Where a robot's forearm meets its wrist, oil in the wrist must be kept out of the dry forearm. A shaft with a hardened 40 mm track turns there at about 120 rpm and takes a 40 × 52 × 7 mm lip seal, which this part must hold. It sits in the wrist's 85 mm bearing bore, in a space 16 mm long between the outer ring of an 85 mm bearing in front and the end of the forearm tube behind. The bearing's outer ring is 71 mm inside at its edge and pushes back with up to 2.6 kN, which has to pass through to the tube. The robot is built 600 times a year.

The ring does two jobs: it holds a seal, and it is the spacer that backs a bearing. It therefore fills the whole 16 mm between bearing and tube.

C45 turned from tube is strong enough. The front face touches only the bearing's outer ring, from 75 to about 83 mm between the lead-in of the recess and the bearing's rounded corner, where 2.6 kN gives 2,600 / 993 = 2.6 MPa. The 74 mm recess, 5 mm deep, keeps clear of the bearing's turning parts.

Behind it is the 52 mm seat, 8 mm deep, for the 7 mm seal. A 3 mm lip with a 44 mm hole stops the seal and clears the shaft's track by 2 mm. The outside is turned 0.06 mm over the bore. That press fit keeps oil from creeping round the outside, and no O-ring or screw is needed.

The model, in CadQuery:

```python
"""Seal carrier. Z runs forward along the forearm, measured from the elbow: the tube ends at 668 and the bearing begins at 684."""

import cadquery as cq

FOREARM = 880
LEAD_IN = 0.5
RING_FIT = 0.01
PRESS_FIT = 0.03
MITRE_BEARING_OUTSIDE = 85  # double-row angular ball bearing 3209 C4
HUB_SEAL_OUTSIDE, HUB_SEAL_WIDTH = 52, 7  # radial shaft seal FKM
TILT_MODULE, TILT_TEETH, TILT_PINION = 2, 91, 31
LARGE_MITRE_END = 74  # from the cone's apex


def housed(outside):
    """The bore that holds a bearing's outer ring, ISO 286 N7."""
    return outside - (2 if outside <= 100 else 4) * RING_FIT


TILT_APEX = FOREARM - TILT_MODULE * (TILT_TEETH + TILT_PINION) / 2
MITRE_REAR = TILT_APEX - LARGE_MITRE_END
TUBE_END = MITRE_REAR - 16

outside = housed(MITRE_BEARING_OUTSIDE) / 2 + PRESS_FIT
lip, lip_end = 44 / 2, TUBE_END + 3
seat, seat_end = HUB_SEAL_OUTSIDE / 2, TUBE_END + 4 + HUB_SEAL_WIDTH
recess = 74 / 2

# Radius and z of each corner, with a lead-in on every edge that faces an end
result = (
    cq.Workplane("XZ")
    .polyline([
        (outside - LEAD_IN, TUBE_END),
        (outside, TUBE_END + LEAD_IN),
        (outside, MITRE_REAR - LEAD_IN),
        (outside - LEAD_IN, MITRE_REAR),
        (recess + LEAD_IN, MITRE_REAR),
        (recess, MITRE_REAR - LEAD_IN),
        (recess, seat_end),
        (seat + LEAD_IN, seat_end),
        (seat, seat_end - LEAD_IN),
        (seat, lip_end),
        (lip + LEAD_IN, lip_end),
        (lip, lip_end - LEAD_IN),
        (lip, TUBE_END + LEAD_IN),
        (lip + LEAD_IN, TUBE_END),
    ])
    .close()
    .revolve(360, (0, 0, 0), (0, 1, 0))
)
```
